Lamps on a circuit board inside an outdoor charger must show as one even blue bar on its curved front. Take as datum the plane of two screw posts, 76 mm apart on the bar's long axis, with holes for 2.9 mm screws. The cover's window lies midway between them: 4.5 x 56.5 mm at its back face, 1.7 mm in front of the datum, tapering to 4.3 x 56.3 mm at the skin. The skin lies 11.7 mm in front at the window's middle, 12.5 mm at its lower end and 10.5 mm at its upper end, and is curved to 150 mm radius across. A sponge ring round the window, 10.8 x 62.8 mm outside and 2.5 mm thick, must be squeezed into that 1.7 mm against rain. The board's face is 7.4 mm behind the datum. 20,000 are needed a year.

One piece has to carry light, fill the window and press the seal. Tinted polycarbonate does this and takes knocks on the front; injection moulding forms it in one shot. The grade is a light-diffusing one, as a clear one would show the lamps as separate bright spots, not as one even bar. The light crosses 16 to 18 mm of it, so it must diffuse only lightly: a grade meant for thin lamp covers would let too little through. Before the part is made, a sample must be lit on the real board to see that the bar is even and still bright.

The bar is 4.2 x 56.2 mm at the datum and tapers by the same half degree as the window, so the gap stays about 0.16 mm all the way. Its front follows the skin's curve and ends flush.

Behind the bar, a flange 11.5 x 86 mm and 2.4 mm thick covers the whole sponge ring and reaches 5 mm past each screw. It lands on the posts, which fix the squeeze at 0.8 mm in 2.5, or 32%, however hard the screws are driven.

A foot, 3 x 55 mm, runs back from the flange to within 1.9 mm of the board, so that little light escapes sideways. The mould parts and is gated at the flange, where neither mark shows.

The model, in OpenSCAD:

```openscad
// Light guide. z runs to the front and y up; the plane of the screw posts
// is at z = 19, and the window's middle at x = 0, y = 71.
// Moulded in tinted, lightly diffusing polycarbonate, to blend the lamps.

$fn = 96;

CROWN = 32;
CROWN_ACROSS = 150;
CROWN_ALONG = 2000;
LIGHT_Y = 71;
LIGHT_L = 56;
LIGHT_W = 4;
LIGHT_FLANGE = [16.6, 19];
LIGHT_FOOT = 13.5;
LIGHT_SCREWS = [[0, LIGHT_Y - 38], [0, LIGHT_Y + 38]];
eps = 0.01;

// Round post along z, of radius r at the root and narrowing toward the tip;
// sink carries it on past the root, into the body it stands on.
module post(r, root, tip, draft = 0, sink = 0) {
    h = abs(tip - root);
    translate([0, 0, root])
        rotate([tip < root ? 180 : 0, 0, 0])
            translate([0, 0, -sink])
                cylinder(h = h + sink, r1 = r + sink * tan(draft), r2 = r - h * tan(draft));
}

module bore(spots, d, mouth, floor) {
    for (spot = spots)
        translate([spot[0], spot[1], 0])
            post(d / 2, mouth - eps, floor + eps);
}

// The cover's crowned top, over the light only.
module dome() {
    translate([0, 0, CROWN - CROWN_ALONG])
        rotate([0, -90, 0])
            rotate_extrude(angle = 4, $fn = 3600)
                intersection() {
                    translate([CROWN_ALONG - CROWN_ACROSS, 0])
                        circle(CROWN_ACROSS, $fn = 720);
                    translate([CROWN_ALONG - 50, -5])
                        square([60, 10]);
                }
}

module light_slot(grow, root, tip, draft) {
    corner = 1.2;
    hull()
        for (x = [-1, 1], y = [-1, 1])
            translate([x * (LIGHT_W / 2 - corner), LIGHT_Y + y * (LIGHT_L / 2 - corner), 0])
                post(corner + grow, root, tip, draft, eps);
}

module flange() {
    length = LIGHT_L + 30;
    width = LIGHT_W + 7.5;
    hull()
        for (side = [-1, 1])
            translate([0, LIGHT_Y + side * (length - width) / 2, 0])
                post(width / 2, LIGHT_FLANGE[0], LIGHT_FLANGE[1], 1);
}

module guide() {
    difference() {
        union() {
            intersection() {
                light_slot(0.1, LIGHT_FLANGE[1], CROWN, 0.5);
                dome();
            }
            flange();
            light_slot(-0.5, LIGHT_FLANGE[0], LIGHT_FOOT, 1);
        }
        bore(LIGHT_SCREWS, 3.2, LIGHT_FLANGE[0], LIGHT_FLANGE[1]);
    }
}

guide();
```
